- Closes the underside of a painting robot's base, which is kept under air pressure to hold solvent vapour out.
- Sits in a round recess, 512 mm across and 12 mm deep, in the base's underside. Nothing may stand below the floor face.
- The opening to be closed is 462 mm across.
- Twelve M6 threads lie on a 488 mm circle, the first 15° from the base's x axis.
- A rubber gasket, 1.7 mm thick when squeezed, lies between.
- Pressure: up to 0.05 MPa from inside.
- It is removed only when the robot lies on its side.
- 600 a year.

Pressure on the 462 mm opening pushes down with 0.05 × 167,600 = 8.4 kN, or 700 N for each screw. A flat disc is enough, so I cut it by laser from S235 sheet and paint it. There is nothing to bend or mill.

Thickness comes from bending. Taken as simply supported on the screw circle, a 6 mm plate sees 1.24 × 0.05 × (244/6)² = 102 MPa, well under the steel's 235. A 4 mm plate would see 230 MPa.

The recess sets the upper limit. Gasket and plate take 7.7 mm of the 12, and a 3.3 mm button head leaves 1 mm above the floor. At full pressure the middle sags by about 2.7 mm, which also stays inside the recess.

The disc is 510 mm across, 1 mm clear of the recess all round. Its twelve holes are 6.6 mm, with 11 mm from their centres to the edge.

CAD program (build123d, mm):

```python
"""Floor plate."""

from types import SimpleNamespace as Sizes
from build123d import *

def circle_of(face, count, pcd, first=None):
    """Places evenly round a circle on a face; they straddle the x axis unless the first angle is given."""
    first = 180 / count if first is None else first
    return [face * Rot(0, 0, first + 360 * k / count) * Pos(pcd / 2, 0, 0) for k in range(count)]


CLEAR = {3: 3.4, 4: 4.5, 5: 5.5, 6: 6.6, 8: 9, 10: 11, 12: 13.5, 16: 17.5}  # ISO 273
FLOOR_PLATE = Sizes(d=510, t=6, recess=12, ledge=30, opening=462, screws=(12, 488, 6, 16))  # bears the purge pressure


def round_outline(d):
    with BuildSketch() as s:
        Circle(d / 2)
    return s.sketch


def screw_ring(screws):
    return [(CLEAR[screws[2]], circle_of(Pos(), *screws[:2]))]


outline = round_outline(FLOOR_PLATE.d)
t = FLOOR_PLATE.t
holes = screw_ring(FLOOR_PLATE.screws)
opening = None
edge = 0

with BuildPart() as p:
    with BuildSketch():
        add(outline)
        if opening:
            add(opening, mode=Mode.SUBTRACT)
        for d, places in holes:
            with Locations(*places):
                Circle(d / 2, mode=Mode.SUBTRACT)
    extrude(amount=t)
    if edge:
        chamfer(p.faces().sort_by(Axis.Z)[-1].outer_wire().edges(), edge)

result = p.part
```
